A toothed belt, 6 mm wide, links two adjusting screws 809 mm apart; this bracket holds the roller that tensions it. The roller is a 5 × 16 × 5 mm ball bearing on an M5 screw with a 1 mm shim behind it. It stands 62 mm from the right pulley's axis and pushes the lower run up from outside. That run's outside lies 92.8 mm above a steel bed, and must be lifted by anything from 9 to 21 mm. The bed has two M5 threads, 8 mm either side of the roller's axis and 25.5 mm behind the belt's middle. A neighbour's bolted foot begins 17 mm to the right of the axis. With 1 N·m at the hand drive the belt presses the roller with up to 30 N. The machine stands indoors; 300 brackets are needed yearly.

Thirty newtons is little, so the bracket is shaped by where the roller must go. One L of 4.76 mm S235, laser-cut, bent and powder-coated, does it without machining.

With one shim behind the roller, the belt's edge would pass only 0.5 mm in front of the upright, and a bend 0.5° off square, which is usual, moves the upright 0.9 mm at that height: some brackets would rub the belt. So a second 1 mm shim goes behind the roller. Half the bearing plus both shims puts the upright's front face 4.5 mm behind the belt's middle, so the roller runs central, and the foot's holes lie 21 mm behind that face. The belt's edge then passes 1.5 mm in front of the upright, and such a bend leaves 0.6 mm of that. The axle clamps in an upright slot, 5.5 mm wide with 12 mm between its end centres. Its middle is 99.8 mm above the bed, which lifts the belt 15 mm and takes up about 2 mm of its length. The ends give the 9 and 21 mm asked for. The upright ends 115.8 mm above the bed and leaves 7 mm of metal over the slot.

The foot runs back 34 mm, away from the belt, so its screws are reached from above. At 34 mm wide the bracket would just reach the neighbour's foot. The 5.5 mm screw holes let it shift 0.25 mm, but 0.08 mm of powder on its edge and in the holes would leave 0.09 mm of that, less than the cut edge and the threads may stray. So it is 32 mm wide, which leaves 1 mm.

CAD program (FreeCAD, mm):

```python
"""Jockey bracket. Carries the roller that tensions the link belt.

z = 0 is the floor, 732 under the bed's top. x = 0 is the roller's axis, with the right pulley toward +x;
y = 0 is the upright's front face, with the belt toward +y.
"""

import math
import FreeCAD as App
import Part
from FreeCAD import Vector

UP = Vector(0, 0, 1)
RIGHT = Vector(1, 0, 0)
AFT = Vector(0, 1, 0)

STRAP = 4.76
CLEAR = {3: 3.4, 4: 4.5, 5: 5.5, 6: 6.6, 8: 9, 10: 11}
BEARING = {"625": (5, 16, 5), "6802": (15, 24, 5), "F6803": (17, 26, 5), "6900": (10, 22, 6),
           "6002": (15, 32, 9), "6004": (20, 42, 12), "7002": (15, 32, 9), "7004": (20, 42, 12)}
BED_TOP = 732
TIMING_BELT = (0.7, (1.5, 7.5))
RAIL = 9.53
TAKE_UP = 6
WIDTH_Z = 838
LINK_TEETH = 40
JOCKEY, JOCKEY_SCREWS = (62, 15), [(-8, -21), (8, -21)]  # from the right pulley; how far it lifts the link belt, which takes up 2


def angle_strip(x, length, foot, bottom, top, t):
    """Bent sheet with its foot toward -y and its upright's front face at y = 0; the inside radius is one thickness."""
    inner, outer = t, 2 * t
    y, z = -outer, bottom + outer  # centre of the bend
    c = math.sqrt(0.5)
    a = Vector(x, -foot, bottom)
    b = Vector(x, y, bottom)
    d = Vector(x, 0, z)
    e = Vector(x, 0, top)
    f = Vector(x, -t, top)
    g = Vector(x, -t, z)
    h = Vector(x, y, bottom + t)
    i = Vector(x, -foot, bottom + t)
    edges = [
        Part.LineSegment(a, b).toShape(),
        Part.Arc(b, Vector(x, y + outer * c, z - outer * c), d).toShape(),
        Part.LineSegment(d, e).toShape(),
        Part.LineSegment(e, f).toShape(),
        Part.LineSegment(f, g).toShape(),
        Part.Arc(g, Vector(x, y + inner * c, z - inner * c), h).toShape(),
        Part.LineSegment(h, i).toShape(),
        Part.LineSegment(i, a).toShape(),
    ]
    return Part.Face(Part.Wire(edges)).extrude(RIGHT * length)


def take_up_slot(x, z):
    """For an idler's M5 axle, through a plate that lies against y = 0."""
    r = CLEAR[5] / 2
    low, high = z - TAKE_UP, z + TAKE_UP
    a = Vector(x + r, -RAIL, low)
    b = Vector(x + r, -RAIL, high)
    c = Vector(x - r, -RAIL, high)
    d = Vector(x - r, -RAIL, low)
    edges = [
        Part.LineSegment(a, b).toShape(),
        Part.Arc(b, Vector(x, -RAIL, high + r), c).toShape(),
        Part.LineSegment(c, d).toShape(),
        Part.Arc(d, Vector(x, -RAIL, low - r), a).toShape(),
    ]
    return Part.Face(Part.Wire(edges)).extrude(AFT * (2 * RAIL))


def pulley_d(teeth):
    """Outside diameter of a GT2 pulley."""
    return 2 * teeth / math.pi - 0.508


JOCKEY_Z = WIDTH_Z - pulley_d(LINK_TEETH) / 2 - TIMING_BELT[0] - BEARING["625"][1] / 2 + JOCKEY[1]

bracket = angle_strip(-16, 32, 34, BED_TOP, JOCKEY_Z + TAKE_UP + 10, STRAP)  # 1 clear of the neighbour's foot
bracket = bracket.cut(take_up_slot(0, JOCKEY_Z))
for x, y in JOCKEY_SCREWS:
    bracket = bracket.cut(Part.makeCylinder(CLEAR[5] / 2, STRAP, Vector(x, y, BED_TOP), UP))

result = bracket
Part.show(result)
```
